Design the middle section of a small servo's case, 50,000 a year. x runs from the case's middle, z from its floor; sizes in mm.

- Outline 35 x 15, between seams at z = 4.3 and 14.9. The cover above is 13 wide inside.
- Four 1.6 screws pass at x = ±15.6, y = ±5.6.
- Motor: 12 across, face at z = 13.8, x = 10.15, with a 4 mm boss 0.8 high and two M1.6 screws at y = ±3.75. Its pinion points up.
- Two bushes, 3 across with a straight knurl that stands 0.2 larger, z = 13.8 to 15.1, at x = -1.3 and 5.15. A brass wheel, 9.6 across, turns about x = -1.3 at z = 16.85 to 17.75.
- Output axis at x = -9.3: bearing 8 x 2 from z = 14.5; below it a potentiometer, 10 square and 5 high, with a 6.8 pilot and an ear at x = -2.2, top at z = 9.6, for a 1.6 x 4 thread-forming screw.
- A 2 mm pin on the output, at z = 18.5, reaches out 6.15, toward -x at mid-travel. Stop it 100 degrees each way from there against 0.68 N m, the stall torque with fresh grease.
- Hold down a circuit board, 12.4 wide, from x = -16.2 to 2.5, whose top is at z = 5.8.
- A lead grommet in the -x end wall needs room 5.3 wide, up to z = 4.7.
- The motor's first mesh tolerates only hundredths of a millimetre.

Everything hangs on one deck, 1.1 mm thick, so a single moulding sets the motor, bushes and bearing relative to each other. Glass-filled nylon is stiff enough for that, and the volume pays for the mould.

Moulded holes vary by a few hundredths. The bearing therefore sits on twelve crush ribs and the motor's boss on six, which still centre them when the hole is 0.05 mm too large. The bushes press into plain 2.97 mm seats, where their knurls, 3.2 mm across, still bite in a hole as much too large.

The bearing is taller than the deck, so a ring with a 1.05 mm wall rises round it to z = 16.5. Two lugs rise to 19.3 to meet the pin. At their inner edge, 4.4 mm out, 0.68 N m gives a steady stop force of at most 0.68 / 0.0044 = 155 N, so each lug has a long tail behind its face.

Under the deck, ribs key the potentiometer, and four ribs end in small cones that crush on the board. A 0.8 mm lip locates the cover. The motor pocket tapers by 0.6 degrees for release.

CAD program (FreeCAD, mm):

```python
"""Middle case."""

import math
import FreeCAD as App
import Part
from FreeCAD import Vector

LENGTH = 35
WIDTH = 15
CORNER_R = 0.8
DRAFT = 0.6
BOSS_DRAFT = 2
BLEND = 0.2
LOWER_SEAM = 4.3
UPPER_SEAM = 14.9
OUTPUT_X = -9.3
WALL, COVER_WALL, ROOM_R, SLIP, LEAD_IN = 1.1, 1, 0.5, 0.05, 0.3
CRUSH_RIBS, CRUSH_R, CRUSH, SEAT_LEAD_IN = 12, 0.4, 0.09, 0.4
DECK_Z, LIP_T, LIP_H, MOTOR_WALL, NOOK_R = 13.8, 0.8, 0.8, 1, 0.4
SCREW_X = 15.6
SCREW_Y = 5.6
COLUMN_R = 1.6
SCREW_HOLE = 1.8
PILOT = 1.35
RIB_T, BOARD_RIB_X, POT_RIB_X, INSIDE_R = 1, (-12, 0.8), -6.6, 0.3
RIB_TIP_D, RIB_TIP_Y = 0.8, 5.8  # the tips crush on the board as the case closes
BUSH_BOSS_D = 5
STOP_ANGLE, LUG_R, LUG_Y, LUG_L, LUG_TAIL = 100, 4.4, 6.25, 8, 0.9
TIP_ROOM = 0.5
POT_SCREW_L = 4
# Here the gear train only sets the places of the shafts, by module and tooth counts
MESHES = (
    (0.2, 9, 41),
    (0.3, 12, 31),
    (0.3, 14, 29),
    (0.3, 10, 33),
    (0.4, 10, 30),
)
BUSH_D = 3
BUSH_PRESS = 0.03
LOWER_BEARING_D, LOWER_BEARING_W, LOWER_BEARING_Z = 8, 2, 14.5
STOP_PIN_D = 2
STOP_PIN_Z = 18.5
MOTOR_D = 12
MOTOR_BOSS_D = 4
MOTOR_PILOT_RIBS = 6
MOTOR_SCREW_Y = 3.75
POT_SIDE = 10
POT_H = 5
POT_BUSH_D = 6.8
POT_EAR_X = 7.1
POT_EAR_T = 0.8
POT_EAR_W = 3.4
BOARD_Z = 5
BOARD_T = 0.8
BOARD_GAP = 0.2
GROMMET_Z = 3.4
NOTCH_W, NOTCH_H = 5.3, 2.6  # closing the case squeezes the grommet's walls 15 and 22 % onto the lead


def sin(angle):
    return math.sin(math.radians(angle))


def cos(angle):
    return math.cos(math.radians(angle))


def tan(angle):
    return math.tan(math.radians(angle))


def centres(mesh):
    module, pinion, wheel = mesh
    return module * (pinion + wheel) / 2


CENTRE_X = OUTPUT_X + centres(MESHES[4])
FAR_X = CENTRE_X + centres(MESHES[3])
MOTOR_X = FAR_X + centres(MESHES[0])
POT_Z = DECK_Z - POT_H
POT_SCREW_X = OUTPUT_X + POT_EAR_X


def outline(plan, z, inset=0):
    """The wire at height z of a plan: arcs (x, y, radius, start, stop), counterclockwise, with lines between them."""
    arcs = []
    for x, y, r, start, stop in plan:
        r += inset if stop < start else -inset  # hollow arcs run clockwise and grow
        arcs.append([Vector(x + r * cos(a), y + r * sin(a), z) for a in (start, (start + stop) / 2, stop)])
    edges = []
    for before, arc in zip(arcs[-1:] + arcs[:-1], arcs):
        if before[2].distanceToPoint(arc[0]) > 1e-6:
            edges.append(Part.LineSegment(before[2], arc[0]).toShape())
        if arc[0].distanceToPoint(arc[2]) > 1e-6:
            edges.append(Part.Arc(*arc).toShape())
    return Part.Wire(edges)


def rounded(points, r):
    """The plan of a convex polygon, counterclockwise, with rounded corners."""
    plan = []
    for before, (x, y), after in zip(points[-1:] + points[:-1], points, points[1:] + points[:1]):
        start = math.degrees(math.atan2(y - before[1], x - before[0])) - 90
        turn = (math.degrees(math.atan2(after[1] - y, after[0] - x)) - 90 - start) % 360
        middle, reach = start + turn / 2, r / cos(turn / 2)
        plan.append((x - reach * cos(middle), y - reach * sin(middle), r, start, start + turn))
    return plan


def prism(plan, z, to):
    return Part.Face(outline(plan, z)).extrude(Vector(0, 0, to - z))


def drafted(plan, z, to, angle=DRAFT):
    """A plan laid at height z and drawn up or down to another, its sides leaning in by the angle."""
    return Part.makeLoft([outline(plan, z), outline(plan, to, abs(to - z) * tan(angle))], True, True)


def bore(d, z, to, lead_in=LEAD_IN, taper=0, flare=None):
    """The room of a round hole that opens at z, with a lead-in, and ends at another height."""
    way, r = math.copysign(1, to - z), d / 2
    points = [(0, z), (r + (flare or lead_in * tan(30)), z), (r, z + way * lead_in), (r - abs(to - z) * tan(taper), to), (0, to), (0, z)]
    profile = Part.Face(Part.makePolygon([Vector(x, 0, h) for x, h in points]))
    return profile.revolve(Vector(0, 0, 0), Vector(0, 0, 1), 360)


def ribbed_seat(d, z, to, ribs=CRUSH_RIBS, lead_in=SEAT_LEAD_IN):
    """The room of a seat whose ribs crush on a round part and centre it, whatever the moulding's tolerance."""
    low, height = min(z, to), abs(to - z)
    seat = Part.makeCylinder(d / 2 + SLIP, height, Vector(0, 0, low))
    ring_r = (d - CRUSH) / 2 + CRUSH_R
    angles = [i * 360 / ribs for i in range(ribs)]
    seat = seat.cut([Part.makeCylinder(CRUSH_R, height, Vector(ring_r * cos(a), ring_r * sin(a), low)) for a in angles])
    return seat.fuse(bore(d - 2 * CRUSH, z, to, lead_in, flare=SEAT_LEAD_IN * tan(30))).removeSplitter()


def footprint():
    x, y = LENGTH / 2, WIDTH / 2
    return rounded([(-x, -y), (x, -y), (x, y), (-x, y)], CORNER_R)


def room_plan(wall, inset=0):
    """The inside of the case, between its walls and the four screw columns."""
    r, column_r = max(ROOM_R - inset, 0), COLUMN_R + inset
    end_x, end_y = LENGTH / 2 - wall - inset - r, SCREW_Y - column_r - r
    side_x, side_y = SCREW_X - column_r - r, WIDTH / 2 - wall - inset - r
    half = [
        (end_x, end_y, r, 0, 90),
        (SCREW_X, SCREW_Y, column_r, 270, 180),
        (side_x, side_y, r, 0, 90),
        (-side_x, side_y, r, 90, 180),
        (-SCREW_X, SCREW_Y, column_r, 0, -90),
        (-end_x, end_y, r, 90, 180),
    ]
    return half + [(-x, -y, radius, start + 180, stop + 180) for x, y, radius, start, stop in half]


def bay_plan():
    """The room for board and potentiometer, up to the wall round the motor."""
    wall_r = MOTOR_D / 2 + MOTOR_WALL
    nook_y = WIDTH / 2 - WALL - NOOK_R
    angle = math.degrees(math.asin(nook_y / (wall_r + NOOK_R)))
    nook_x = MOTOR_X - (wall_r + NOOK_R) * cos(angle)
    return room_plan(WALL)[3:9] + [
        (nook_x, -nook_y, NOOK_R, -90, angle),
        (MOTOR_X, 0, wall_r, 180 + angle, 180 - angle),
        (nook_x, nook_y, NOOK_R, -angle, 90),
    ]


def grommet_notch():
    depth = 1.5 * WALL
    notch = Part.makeBox(2 * depth, NOTCH_W, NOTCH_H, Vector(-LENGTH / 2 - depth, -NOTCH_W / 2, GROMMET_Z - NOTCH_H / 2))
    return notch.makeFillet(INSIDE_R, [e for e in notch.Edges if e.BoundBox.XLength > depth and e.BoundBox.YLength < 0.01 and e.BoundBox.ZLength < 0.01])


def lug_plan():
    """One of the two buttresses that the stop pin meets, about the output's axis; its tail passes outside the brass wheel."""
    turn, aside = 180 - STOP_ANGLE, STOP_PIN_D / 2 - (STOP_PIN_Z - UPPER_SEAM) * tan(DRAFT)
    face = [(r * cos(turn) + aside * sin(turn), r * sin(turn) - aside * cos(turn)) for r in (LUG_R, (LUG_Y + aside * cos(turn)) / sin(turn))]
    return rounded([face[0], (LUG_L, LUG_Y - LUG_TAIL), (LUG_L, LUG_Y), face[1]], BLEND)


def rib_pair(x, to):
    """Two ribs, one at each side wall, drawn down from the deck."""
    inset = (DECK_Z - to) * tan(DRAFT)
    x1, x2 = x - RIB_T / 2, x + RIB_T / 2
    y1, y2 = POT_SIDE / 2 + SLIP, (WIDTH - WALL) / 2
    front = [Vector(x1, 0, DECK_Z), Vector(x2, 0, DECK_Z), Vector(x2 - inset, 0, to), Vector(x1 + inset, 0, to), Vector(x1, 0, DECK_Z)]
    side_x = x - RIB_T
    side = [Vector(side_x, y1, DECK_Z), Vector(side_x, y2, DECK_Z), Vector(side_x, y2 - inset, to), Vector(side_x, y1 + inset, to), Vector(side_x, y1, DECK_Z)]
    rib = Part.Face(Part.makePolygon(front)).extrude(Vector(0, WIDTH / 2, 0))
    rib = rib.common(Part.Face(Part.makePolygon(side)).extrude(Vector(2 * RIB_T, 0, 0)))
    return [rib, rib.mirror(Vector(0, 0, 0), Vector(0, 1, 0))]


def make_middle_case():
    """Plain outside."""
    seat_top = LOWER_BEARING_Z + LOWER_BEARING_W
    pot_boss_z = POT_Z + POT_EAR_T
    bay = drafted(bay_plan(), LOWER_SEAM, DECK_Z)
    bay = bay.makeFillet(INSIDE_R, [e for e in bay.Edges if e.BoundBox.ZMin > DECK_Z - 0.01])
    pocket_d = MOTOR_D + 2 * SLIP + 2 * (DECK_Z - LOWER_SEAM) * tan(DRAFT)
    pocket = bore(pocket_d, LOWER_SEAM, DECK_Z, taper=DRAFT).translated(Vector(MOTOR_X, 0, 0))
    case = drafted(footprint(), LOWER_SEAM, UPPER_SEAM).cut(bay).cut(pocket)

    # Under the deck: ribs that key the potentiometer and clamp the board, and the bosses for its screw and the centre bush
    board_rib_z = BOARD_Z + BOARD_T + BOARD_GAP
    added = rib_pair(POT_RIB_X, POT_Z)
    tip_h = BOARD_GAP + CRUSH / 2
    for x in BOARD_RIB_X:
        added += rib_pair(x, board_rib_z)
        for k in (-1, 1):
            added.append(Part.makeCone(RIB_TIP_D / 4, RIB_TIP_D / 2, tip_h, Vector(x, k * RIB_TIP_Y, board_rib_z - tip_h)))
    boss_h = DECK_Z - pot_boss_z
    added.append(Part.makeCone(POT_EAR_W / 2, POT_EAR_W / 2 + boss_h * tan(BOSS_DRAFT), boss_h, Vector(POT_SCREW_X, 0, pot_boss_z)))
    added.append(Part.makeCylinder(BUSH_BOSS_D / 2, LIP_T, Vector(CENTRE_X, 0, DECK_Z - LIP_T)))

    # On the deck: the lip for the cover, the bearing's ring and the stop lugs
    lip_plan = room_plan(COVER_WALL, SLIP)
    lip_top = UPPER_SEAM + LIP_H
    lip = prism(lip_plan, UPPER_SEAM, lip_top - LEAD_IN).fuse(drafted(lip_plan, lip_top - LEAD_IN, lip_top, 30))
    lip = lip.cut(prism(room_plan(COVER_WALL, SLIP + LIP_T), UPPER_SEAM - 1, lip_top + 1))
    added.append(lip)
    added.append(Part.makeCylinder(LOWER_BEARING_D / 2 + WALL, seat_top - UPPER_SEAM, Vector(OUTPUT_X, 0, UPPER_SEAM)))
    lug = drafted(lug_plan(), UPPER_SEAM, STOP_PIN_Z + STOP_PIN_D / 2 - BLEND)
    for shape in (lug, lug.mirror(Vector(0, 0, 0), Vector(0, 1, 0))):
        added.append(shape.translated(Vector(OUTPUT_X, 0, 0)))
    for shape in added:
        case = case.fuse(shape)
    case = case.removeSplitter()

    # Seats and holes
    holes = [
        ribbed_seat(LOWER_BEARING_D, seat_top, LOWER_BEARING_Z).translated(Vector(OUTPUT_X, 0, 0)),
        bore(POT_BUSH_D + 2 * SLIP, DECK_Z, LOWER_BEARING_Z).translated(Vector(OUTPUT_X, 0, 0)),
    ]
    for x in (CENTRE_X, FAR_X):
        holes.append(bore(BUSH_D - BUSH_PRESS, UPPER_SEAM, DECK_Z, BLEND).translated(Vector(x, 0, 0)))
    holes.append(ribbed_seat(MOTOR_BOSS_D, DECK_Z, UPPER_SEAM, MOTOR_PILOT_RIBS, LEAD_IN).translated(Vector(MOTOR_X, 0, 0)))
    for y in (-MOTOR_SCREW_Y, MOTOR_SCREW_Y):
        holes.append(Part.makeCylinder(SCREW_HOLE / 2, UPPER_SEAM - DECK_Z, Vector(MOTOR_X, y, DECK_Z)))
    holes.append(bore(PILOT, pot_boss_z, POT_Z + POT_SCREW_L + TIP_ROOM).translated(Vector(POT_SCREW_X, 0, 0)))
    rise = UPPER_SEAM - LOWER_SEAM
    for sx in (-1, 1):
        for sy in (-1, 1):
            place = Vector(sx * SCREW_X, sy * SCREW_Y, LOWER_SEAM)
            holes.append(Part.makeCone(SCREW_HOLE / 2 + rise * tan(DRAFT) - SLIP, SCREW_HOLE / 2 - SLIP, rise, place))
    holes.append(grommet_notch())
    for hole in holes:
        case = case.cut(hole)
    return case.removeSplitter()


result = make_middle_case()
Part.show(result)
```
